- Handhold on a stump grinder's control console, beside two drive levers.
- Datum: console's turning axis and the top face of its 4 mm steel plate; x rearward, y right, z up.
- The plate reaches x 605, and y 195 to either side.
- Levers at x 520, y 50 and 100: 10 mm rods pivoted 28 mm below the plate's face, tilting 20 degrees fore and aft. Their knobs start about 85 mm up at full tilt.
- A stop button, 42 mm across and 36 mm high, at (413, 122) must stay free to hit.
- A joystick's boot fills y -129 to -41.
- A 14 mm post at (510, 165), 63 mm high, is there to support it.
- Load: 400 N sideways, anywhere along it.
- Gloved hands, rain.
- 300 a year.

The hand needs something to hold that also fences the levers without touching them. One bent bar does both: 18 mm round S235, cold-bent and welded to the plate.

It rises from a foot at (585, 5) to a centre height of 72 mm, so 63 mm stay open under it for a glove, and it rests on the post. From there it runs 160 mm right, behind both levers, and 90 mm forward to a free end just past the post. At that height a lever swings 36 mm each way. The bar clears the tilted rod by 13 mm and passes below the knobs. The long run fences both levers and is the only stretch with room for a whole glove. With the levers upright, 51 mm stay open in front of it for the fingers; a lever pulled right back would press on them, so the hand must let go first. The operator can't tell that from the bar, so a label beside the levers has to warn of it. In front of the levers, at x 450, the long run would stay only 7 mm behind the stop button in plan. The operator stands behind the console, and the bar's top is 45 mm higher than the button's: a hand that strikes from there would land on the bar first. Behind the levers the long run is 142 mm from the button, so a hand can come down past it. The free end is the nearest part of the bar, 68 mm from the button.

Both bends have a 27 mm radius, 1.5 times the bar, so one tool makes them. If the post carried nothing, 400 N at the free end would bend the foot with 50 MPa and twist it with 31: 74 MPa combined, well under 235.

The part in OpenSCAD (millimetres):

```openscad
// Grab rail. The origin is on the plate's top face, 565 in front of the console's turning axis.

$fn = 96;
eps = 0.01;

RAIL_D = 18;
RAIL_HEIGHT = 72;
RAIL_BEND = 27;
RAIL_X = [1060, 1150];  // behind the levers, clear of the stop button
RAIL_Y = [5, 165];

// Straight pipe along +z, running on by eps into the bend at its end
module pipe(length, d) {
    cylinder(d = d, h = length + eps);
}

// Quarter bend about the origin, from +x to +y
module elbow(d, bend) {
    rotate_extrude(angle = 90)
        translate([bend, 0])
            circle(d = d);
}

module grab_rail() {
    // post
    translate([RAIL_X[1], RAIL_Y[0], 0])
        pipe(RAIL_HEIGHT - RAIL_BEND, RAIL_D);

    translate([RAIL_X[1], RAIL_Y[0] + RAIL_BEND, RAIL_HEIGHT - RAIL_BEND])
        rotate([90, 0, -90])
            elbow(RAIL_D, RAIL_BEND);

    // handle
    translate([RAIL_X[1], RAIL_Y[0] + RAIL_BEND - eps, RAIL_HEIGHT])
        rotate([-90, 0, 0])
            pipe(RAIL_Y[1] - RAIL_Y[0] - 2 * RAIL_BEND + eps, RAIL_D);

    translate([RAIL_X[1] - RAIL_BEND, RAIL_Y[1] - RAIL_BEND, RAIL_HEIGHT])
        elbow(RAIL_D, RAIL_BEND);

    // return
    translate([RAIL_X[0], RAIL_Y[1], RAIL_HEIGHT])
        rotate([0, 90, 0])
            pipe(RAIL_X[1] - RAIL_X[0] - RAIL_BEND, RAIL_D);
}

grab_rail();
```
